- Sits under the burrs of a pepper mill, guides the lower end of the turning shaft and stops its downward travel. Pepper must fall past it.
- Heights are from the table; nothing may hang below 3.
- Body: acrylic face at 22, in a recess 42.6 across; two 2.2 mm pan-head screws, 37.4 apart.
- Burr holder: flange from 19.8 to 22, with a slot 4.6 wide at each screw; cup below it 26.8 across, narrowing 1° a side down to 11.3.
- Ring burr in the cup: 24.5 across, underside at 11. It must not drop out, nor be loaded by this part.
- Cone burr: 19.6 across, underside down to 8.0, with a central recess 11 across at its mouth.
- Shaft: pivot 3.5 across, its end moving between 5.0 and 7.4; a 5.5 head above it must stop at 10.0, with up to 100 N.
- 60,000 a year.

The stop load decides the material. At 100 N, the bar sees 50 × 10 / (9 × 2.6² / 6) = 49 MPa beside its boss. Glass-filled PBT breaks near 130, so the part is moulded in PBT-GF30.

It is a stirrup: a bar 2.6 thick and about 9 wide, two 1.6 mm legs close to the cup, and two feet. Pepper drops on both sides. The bar's underside is at 5 and its top at 7.6, which is 0.4 below the cone's lowest position.

The boss is 8 mm across, so it fits inside the cone's recess, and ends at 10.0 as the stop. Its 3.6 mm hole guides the pivot and is open below, so dust falls through.

Sleeves 4.5 across and 2.2 high pass through the flange and seat on the body, so they take the screws' clamp. Two small ledges end at 10.7, 0.3 under the ring: they catch it if it slips but don't press on it.

The part in OpenSCAD (millimetres):

```openscad
// Bracket.

$fn = 96;

DRAFT = 1;
FIT = 0.1;  // in the fits that centre and drive the burrs
ROOT_R = 0.3;  // width of the chamfer at the mouth of the pivot's hole
SEAT_Z = 22;
SCREW_SPAN = 37.4;
SCREW_HOLE_D = 2.5;
BRACKET_Z = 5;
BAR_T = 2.6;
BRACKET_T = 1.6;
BRACKET_W = 9.5;
// stand clear under the pressed-in outer burr and keep it from dropping out
LEDGE_X = 10.6;
LEDGE_W = 4;
LEDGE_GAP = 0.3;
// the boss in which the shaft's pivot runs
BEARING_D = 8;
BEARING_H = 5;
SLEEVE_D = 4.5;  // round the screws
RING_Z = 11;
HOLDER_D = 26.8;
FLANGE_D = 42;
FLANGE_T = 2.2;
FLANGE_Z = SEAT_Z - FLANGE_T;
PIVOT_D = 3.5;
eps = 0.01;

// How far a drafted wall leans over its height.
function lean(height, angle = DRAFT) = height * tan(angle);

function unit(v) = v / norm(v);

// Points of the arc of radius r that rounds corner b between a and c.
function corner(a, b, c, r) =
    r == 0 ? [b] :
    let (
        u = unit(a - b),
        v = unit(c - b),
        half_angle = acos(u * v) / 2,
        centre = b + unit(u + v) * r / sin(half_angle),
        from = b + u * r / tan(half_angle) - centre,
        start = atan2(from[1], from[0]),
        sweep = -sign(cross(u, v)) * (180 - 2 * half_angle),
        steps = ceil($fn / 4)
    )
    [for (i = [0:steps]) centre + r * [cos(start + sweep * i / steps), sin(start + sweep * i / steps)]];

// Polygon of [x, y, corner radius].
module rounded_polygon(points) {
    n = len(points);
    xy = [for (p = points) [p[0], p[1]]];
    polygon([
        for (i = [0:n - 1])
            each corner(xy[(i + n - 1) % n], xy[i], xy[(i + 1) % n], points[i][2])
    ]);
}

// The bracket seen from the side: a bar under the burrs, two legs that hug the holder, and two feet.
module stirrup_section() {
    leg = (HOLDER_D + FIT) / 2;
    bar_z = BRACKET_Z + BAR_T;
    foot_z = FLANGE_Z - BRACKET_T;
    heel = leg - lean(FLANGE_Z - bar_z);
    half = [
        [heel + BRACKET_T, BRACKET_Z, 1.2],
        [leg + BRACKET_T, foot_z, 0.4],
        [FLANGE_D / 2 + eps, foot_z, 0],
        [FLANGE_D / 2 + eps, FLANGE_Z, 0],
        [leg, FLANGE_Z, 0.4],
        [heel, bar_z, 0.4],
    ];
    rounded_polygon(concat(
        half,
        [for (i = [len(half) - 1:-1:0]) [-half[i][0], half[i][1], half[i][2]]]
    ));
}

ledge_end = (HOLDER_D + BRACKET_T) / 2;
ledge_x = (LEDGE_X + ledge_end) / 2;
screws = [[SCREW_SPAN / 2, 0], [-SCREW_SPAN / 2, 0]];

module envelope() {
    height = FLANGE_Z - BRACKET_Z;
    end_x = (FLANGE_D - BRACKET_W) / 2;
    hull()
        for (x = [-end_x, end_x])
            translate([x, 0, BRACKET_Z - eps])
                cylinder(h = height + 2 * eps, r1 = BRACKET_W / 2 - lean(height), r2 = BRACKET_W / 2);
}

module stirrup() {
    intersection() {
        rotate([90, 0, 0])
            linear_extrude(height = 2 * BRACKET_W, center = true)
                stirrup_section();
        envelope();
    }
}

module ledges() {
    height = RING_Z - LEDGE_GAP - BRACKET_Z - BAR_T;
    length = ledge_end - LEDGE_X;
    for (x = [ledge_x, -ledge_x])
        translate([x, 0, BRACKET_Z + BAR_T - eps])
            linear_extrude(
                height = height + eps,
                scale = [1 - 2 * lean(height) / length, 1 - 2 * lean(height) / LEDGE_W]
            )
                square([length, LEDGE_W], center = true);
}

// Bearing for the shaft's pivot, open below so that dust falls through
module bearing() {
    height = BEARING_H - BAR_T;
    translate([0, 0, BRACKET_Z + BAR_T - eps])
        cylinder(h = height + eps, r1 = BEARING_D / 2, r2 = BEARING_D / 2 - lean(height));
}

module pivot_hole() {
    r = (PIVOT_D + FIT) / 2;
    translate([0, 0, BRACKET_Z - eps])
        cylinder(h = BEARING_H + 2 * eps, r = r);
    translate([0, 0, BRACKET_Z + BEARING_H - ROOT_R])
        cylinder(h = ROOT_R + eps, r1 = r, r2 = r + ROOT_R + eps);
}

// Sleeves through the holder's flange: they centre the bracket and take the screws' clamp
module sleeves() {
    for (p = screws)
        translate([p[0], p[1], FLANGE_Z - eps])
            cylinder(h = FLANGE_T + eps, d = SLEEVE_D);
}

module screw_holes() {
    for (p = screws)
        translate([p[0], p[1], BRACKET_Z])
            cylinder(h = SEAT_Z - BRACKET_Z + eps, d = SCREW_HOLE_D);
}

module bracket() {
    difference() {
        union() {
            stirrup();
            ledges();
            bearing();
            sleeves();
        }
        pivot_hole();
        screw_holes();
    }
}

bracket();
```
